Please design the right side wall of our driverless forklift's welded body, 200 a year, indoor use. Sizes are y from the truck's nose and z from the floor.

The wall starts at the skirt's end, y 362, and laps the mast posts from y 985 to 1072. The floor's underside is at z 60. A plastic front cover ends along the line from (362, 298) to (396, 1080), its corners rounded 37 mm below and 60 mm above. The lid lies on the top edge from (462, 1080), falling 5.5° towards the mast as far as y 990.

A gantry leg stands against the outside, held by M10 screws at y 590 and 690, z 942 and 1035. Its cables need a 32 mm way through at (620, 985). A hand tool needs 50 x 70 at (718, 842), under a 90 x 120 hatch with M4 screws at ±36 and ±50. The front sling hooks in at (450, 1019): 9 kN, hook 30 mm thick. Inside, the end of the oil tank stands 18 mm from the wall, from y 332 to 532 and z 886 to 1061.

The wall is one flat piece of 10 mm S235, cut from plate, with its holes drilled and tapped in a jig. It needs no bends, and it welds to the skirt and posts.

Ten millimetres lets the M10 gantry screws have a thread as long as their diameter, so no nuts are needed inside the closed body. The front edge follows the cover's line, and the top edge falls 5.5° from 1080 to 1028 mm for the lid. The cover's lower corner is round and would leave a gap above the skirt, so a toe reaches 20 mm forward and fills most of it.

The lifting hole is 36 mm across and leaves 43 mm of plate above it. Tearing out would shear 2 × 43 × 10 = 860 mm², so 9 kN gives about 10 MPa. But a plain tank end leaves only 18 mm behind the hole, 12 mm less than the hook is thick, so the hook couldn't pass through and seat. The tank's designer is therefore asked for a recess in that end, 45 mm deep and 100 mm wide, centred on y 450 and open from z 960 to the tank's top, which leaves 63 mm for the hook. It takes about 0.5 L from the tank's 10.4 L, so the 8.6 L of oil still fit. The wall itself stays the same, but no truck may be slung from this hole unless its tank has the recess. The hatch window is 56 x 76 with 8 mm corners, which leaves the hatch 17 mm of cover at each side and 22 mm above and below.

The model, in CadQuery:

```python
"""Right side plate."""

import math
import cadquery as cq


def grid(us, vs):
    return [(u, v) for u in us for v in vs]


def around(centre, spots):
    return [(centre[0] + u, centre[1] + v) for u, v in spots]


SIDE_T = 10
NOSE_Y = 148
SKIRT_END = 362
SKIRT_TOP = 298
FLOOR_Z = 60
SIDE_TOP, SIDE_FRONT, SIDE_R, SEAM_Y, SIDE_BACK, LID_SLOPE = 1080, 396, 60, 462, 1000, 5.5
SIDE_OUTLINE = [(SKIRT_END, FLOOR_Z), (1072, FLOOR_Z), (1072, 330, 400), (SIDE_BACK, SIDE_TOP - (SIDE_BACK - SEAM_Y) * math.tan(math.radians(LID_SLOPE)), 30), (SEAM_Y, SIDE_TOP), (SIDE_FRONT, SIDE_TOP, SIDE_R), (SKIRT_END, SKIRT_TOP)]
COVER_HEEL_R, SIDE_TOE = 37, 20  # the cover's lower corners are round, and a toe of each side plate fills them
LIFTING_HOLE, LIFTING_D = (450, 1019), 36  # the hook needs a recess in the oil tank's end behind it
HATCH = (718, 842)
HATCH_WINDOW = (56, 76)
HATCH_SCREWS = grid((-36, 36), (-50, 50))
CABLE_HOLE = 32
GANTRY_Y = 640
LEG_SCREWS = grid((-50, 50), (942, 1035))
LEG_CABLES = grid((-20, 20), (985,))


def plate(corners):
    """A plate from corners (u, v), or (u, v, radius) where the corner is round."""
    body = cq.Workplane("YZ").polyline([corner[:2] for corner in corners]).close().extrude(SIDE_T / 2, both=True)
    for u, v, radius in (corner for corner in corners if len(corner) == 3):
        body = body.edges("|X").edges(cq.selectors.NearestToPointSelector((0, u, v))).fillet(radius)
    return body


toe = plate([
    (SKIRT_END - SIDE_TOE, SKIRT_TOP),
    (SIDE_FRONT, SKIRT_TOP),
    (SIDE_FRONT, SKIRT_TOP + 2 * COVER_HEEL_R),
    (SKIRT_END - SIDE_TOE, SKIRT_TOP + 2 * COVER_HEEL_R),
])
cover = plate([(NOSE_Y, SKIRT_TOP), (SKIRT_END, SKIRT_TOP, COVER_HEEL_R + 1), (SIDE_FRONT, SIDE_TOP), (NOSE_Y, SIDE_TOP)])
window = (
    cq.Workplane("YZ")
    .center(*HATCH)
    .rect(*HATCH_WINDOW)
    .extrude(SIDE_T / 2, both=True)
    .edges("|X")
    .fillet(8)
)

panel = plate(SIDE_OUTLINE).union(toe).cut(cover).cut(window)

result = (
    panel.copyWorkplane(cq.Workplane("YZ", origin=(SIDE_T / 2, 0, 0)))
    .pushPoints([LIFTING_HOLE])
    .hole(LIFTING_D)
    .pushPoints(around((GANTRY_Y, 0), LEG_SCREWS))
    .hole(10)
    .pushPoints(around((GANTRY_Y, 0), LEG_CABLES[:1]))
    .hole(CABLE_HOLE)
    .pushPoints(around(HATCH, HATCH_SCREWS))
    .hole(4)
)
```
